Two stations of a punch press turn their dies to any angle. This part carries the die and is turned by a pinion. Depths are below the die's top.

- Die: 47.6 mm diameter, 30.2 high, opening up to 33 mm. A 5 mm pin, 20 mm deep, stands 6.7 mm out of its side and sets its angle. It lifts out upward but must not rise with the sheet.
- Turret disc: 70 to 160 mm, with a bronze bush, bore 75.04, at 74 to 144 mm.
- Hardened thrust ring, its face 82/129 mm and at 68 mm.
- Locknut M70 x 2, 15 mm wide, in a recess below 144 mm. End float 0.1 to 0.2 mm.
- Pinion: 64 teeth, module 2.5, 50 to 68 mm deep, 160 mm away, ratio 1:1.
- Gear cover at 42 to 44 mm, with a 70 mm hole.
- Punching force: π·30·6·320 plus 4 kN of spring, 185 kN.
- Slugs fall through.
- 120 a year.

Die seat, gear and journal are one piece, so no joint can let the die's angle slip. The sleeve is turned and hobbed from 16MnCr5, case-hardened above its thread, and ground on journal, die seat and thrust face.

The gear also serves as the thrust flange. Its underside lies on the hardened ring, and 185 kN over 7,800 mm² is 24 N/mm². The bronze bush only guides the 75 mm journal.

The locknut is tightened against the journal's shoulder at 144.15 mm. That leaves 0.15 mm of float, however hard the nut is pulled up.

Above the gear a 68 mm boss passes through the cover and ends 10 mm below the die's top. Its wall of about 10 mm takes an M6 set screw that holds the die down. Opposite, a 5.02 mm keyway takes the pin. It is open through the wall and runs 3 mm below the die, so a hook can lift the die out. Slugs drop through a 36 mm hole.

The part in build123d (millimetres):

```python
"""Die sleeve."""

from math import atan2, cos, pi, radians, sin, sqrt
from typing import NamedTuple
from build123d import *

RIGHT = (1, 0, 0)
BACK = (0, 1, 0)
FRONT = (0, -1, 0)
UP = (0, 0, 1)
HERE = Location()
CUT = Mode.SUBTRACT


def facing(at, way):
    """A place whose z points along way; its x stays level."""
    across = Vector(RIGHT) if abs(way[2]) == 1 else Vector(UP).cross(Vector(way))
    return Plane(at, x_dir=across, z_dir=way).location


def pointing(place, way=UP):
    """Where an axis of a place points."""
    return tuple(round(v, 6) + 0 for v in (place * Pos(way)).position - place.position)


def each(outer, inner):
    return [a * b for a in outer for b in inner]


def span(size, middle=0):
    return (middle - size / 2, middle + size / 2)


def middle(ends):
    return sum(ends) / 2


def corners(u, v, radius=0):
    return [(u[0], v[0], radius), (u[1], v[0], radius), (u[1], v[1], radius), (u[0], v[1], radius)]


class Screws(NamedTuple):
    """A pattern of like screws: each seat lies under a head, with the shank toward its -z."""

    standard: str
    d: int
    length: int
    seats: list

    def on(self, places):
        return self._replace(seats=each(places, self.seats))

    def within(self, place):
        return self.on([place.inverse()])


GRUB = "ISO4026"
NECK_R = 0.75
FINE_ROOT_R = 0.6
LOWER_DISC_Z = (-160, -70)


class Tool(NamedTuple):
    guide: float
    body: float
    point: float
    die: float
    stem: float
    pitch: float
    slug: float

    @property
    def collar(self):
        """The thread, of pitch 1, by which the collar screws into the guide."""
        return self.body + 4


TOOLS = {  # thick turret tooling
    "A": Tool(26, 16, 10, 25.4, 12, 1.25, 16),
    "B": Tool(47.8, 32, 25, 47.6, 20, 1.5, 36),
    "C": Tool(70, 52, 45, 88.9, 30, 1.5, 56),
    "D": Tool(110, 92, 88.9, 125.4, 40, 1.5, 96),
}
DIE_HEIGHT = 30.2
DIE_PROUD = 10
DIE_LEAD_IN = 1.5
GUIDE_KEY = (5.02, 4)
DIE_PIN_Z = -20
DIE_KEYWAY_Z = (-DIE_HEIGHT - 3, -DIE_PROUD)
GEAR_MODULE, GEAR_TEETH, GEAR_WIDTH, BUSH_FLANGE, NUT_RECESS, END_FLOAT = 2.5, 64, 18, 2, 16, 0.15
SLEEVE_JOURNAL = 75
NUT_SEAT = NUT_RECESS - END_FLOAT  # the locknuts are tightened on the journals' shoulders, so far above the disc's underside
SKETCH_PLANES = {"x": (Plane.YZ, RIGHT), "y": (Plane.XZ, BACK), "z": (Plane.XY, UP)}


def barrel(d, z, at=(HERE,), mode=Mode.ADD):
    """A cylinder between two heights on the z of each place."""
    with Locations(*each(at, [Pos(0, 0, middle(z))])):
        Cylinder(d / 2, abs(z[1] - z[0]), mode=mode)


def bore(d, z, at=(HERE,)):
    barrel(d, z, at, CUT)


def outline(points):
    """A sketch through corners (u, v) or (u, v, radius)."""
    with BuildSketch(mode=Mode.PRIVATE) as sketch:
        with BuildLine():
            Polyline(*[p[:2] for p in points], close=True)
        make_face()
        for u, v, radius in (p for p in points if len(p) > 2 and p[2]):
            fillet(sketch.vertices().sort_by_distance((u, v, 0))[0], radius)
    return sketch.sketch


def prism(axis, section, ends, mode=Mode.ADD, at=(HERE,)):
    """A section, (y, z), (x, z) or (x, y), extruded between two values on the axis."""
    plane, way = SKETCH_PLANES[axis]
    sketch = outline(section) if isinstance(section, list) else section
    faces = [place * Pos(Vector(way) * min(ends)) * plane.location * face for place in at for face in sketch.faces()]
    extrude(faces, amount=abs(ends[1] - ends[0]), dir=pointing(at[0], way), mode=mode)


def turned(points, mode=Mode.ADD):
    """A profile of (diameter, z) revolved about z."""
    revolve(Plane.XZ * outline([(p[0] / 2, *p[1:]) for p in points]), Axis.Z, mode=mode)


def shaft(start, *steps, lead=1, hole=0):
    """Steps of (diameter, up to z) from start upward, with a lead-in at both ends."""
    points, z = [], start
    for d, to in steps:
        points += [(d, z), (d, to)]
        z = to
    first, last = steps[0][0], steps[-1][0]
    turned([(hole, start), (first - 2 * lead, start), (first, start + lead), *points[1:-1], (last, z - lead), (last - 2 * lead, z), (hole, z)])


def neck(d, shoulder, way=1, pitch=1):
    """The rounded undercut of a hardened piece, in which the grinding wheel or a thread runs out."""
    floor, last = d - 2 * NECK_R * pitch, shoulder + way * 2 * pitch
    turned([(d + 0.2, shoulder), (floor, shoulder, NECK_R), (floor, last, NECK_R), (d + 0.2, last)], CUT)


def round_seat(d, z):
    """A counterbore with a radius at its floor."""
    turned([(0, z[0]), (d, z[0], FINE_ROOT_R), (d, z[1]), (0, z[1])], CUT)


def polar(r, angle):
    return (r * cos(angle), r * sin(angle))


def gear_teeth(z, phase=0):
    """Involute teeth, 20 degrees, with round roots and 0.05 of backlash on each wheel; phase counts teeth from +x."""
    pitch = GEAR_MODULE * GEAR_TEETH / 2
    base, radii = pitch * cos(radians(20)), (pitch - 0.95 * GEAR_MODULE, pitch, pitch + GEAR_MODULE)

    def involute(r):
        roll = sqrt((r / base) ** 2 - 1)
        return roll - atan2(roll, 1)

    halves = [pi / 2 / GEAR_TEETH - 0.025 / pitch + involute(pitch) - involute(r) for r in radii]
    with BuildSketch(mode=Mode.PRIVATE) as wheel:
        with BuildLine():
            for k in range(GEAR_TEETH):
                at, step = 2 * pi * (k + phase) / GEAR_TEETH, 2 * pi / GEAR_TEETH
                rising, falling = ([polar(r, at + s * half) for r, half in zip(radii, halves)] for s in (-1, 1))
                add([Edge.make_three_point_arc(*rising), Edge.make_three_point_arc(rising[2], polar(radii[2], at), falling[2]),
                     Edge.make_three_point_arc(*falling[::-1]), Edge.make_three_point_arc(falling[0], polar(pitch - 1.25 * GEAR_MODULE, at + step / 2), polar(radii[0], at + step - halves[0]))])
        make_face()
    prism("z", wheel.sketch, z)


def die_boss_d(kind):
    return round(TOOLS[kind].die) + 20


def die_screws(kind):
    """It holds the die down; the key pin on the far side sets its angle."""
    return Screws(GRUB, 6, 10, [facing((0, -TOOLS[kind].die / 2 - 10, DIE_PIN_Z), FRONT)])


def die_keyway(tool):
    return corners(span(GUIDE_KEY[0]), (tool.die / 2 - 4, tool.die / 2 + 14), 2.5)


def die_slots(kind):
    """The keyway's places. Large dies have one at each side too, where tongs reach under them and lift them square."""
    return [Rot(0, 0, turn) for turn in ((0, 90, -90) if kind in "CD" else (0,))]


def gear_z(disc):
    return (disc[1] + BUSH_FLANGE, disc[1] + BUSH_FLANGE + GEAR_WIDTH)


def die_pocket(kind, place=HERE):
    """What a thick turret die seat has round it: slug hole, lead-in, keyway and the thread for the set screw."""
    bore(TOOLS[kind].slug, (LOWER_DISC_Z[0], 0), [place])
    with Locations(place * Pos(0, 0, -DIE_PROUD)):
        Cone(TOOLS[kind].die / 2 - DIE_LEAD_IN, TOOLS[kind].die / 2 + DIE_LEAD_IN, 2 * DIE_LEAD_IN, align=(Align.CENTER, Align.CENTER, Align.MAX), mode=CUT)
    prism("z", die_keyway(TOOLS[kind]), DIE_KEYWAY_Z, CUT, each([place], die_slots(kind)))
    bore(6, (-12, 15), each([place], die_screws(kind).seats))


teeth = gear_z(LOWER_DISC_Z)
with BuildPart() as part:
    shaft(LOWER_DISC_Z[0] + 1, (70, LOWER_DISC_Z[0] + NUT_SEAT), (SLEEVE_JOURNAL, teeth[1]), (die_boss_d("B"), -DIE_PROUD))  # M70 x 2 at its foot
    neck(70, LOWER_DISC_Z[0] + NUT_SEAT, -1, pitch=2)
    gear_teeth(teeth)
    neck(SLEEVE_JOURNAL, teeth[0], -1)
    neck(die_boss_d("B"), teeth[1])
    round_seat(TOOLS["B"].die + 0.02, (-DIE_HEIGHT, 0))
    die_pocket("B")

result = part.part
```
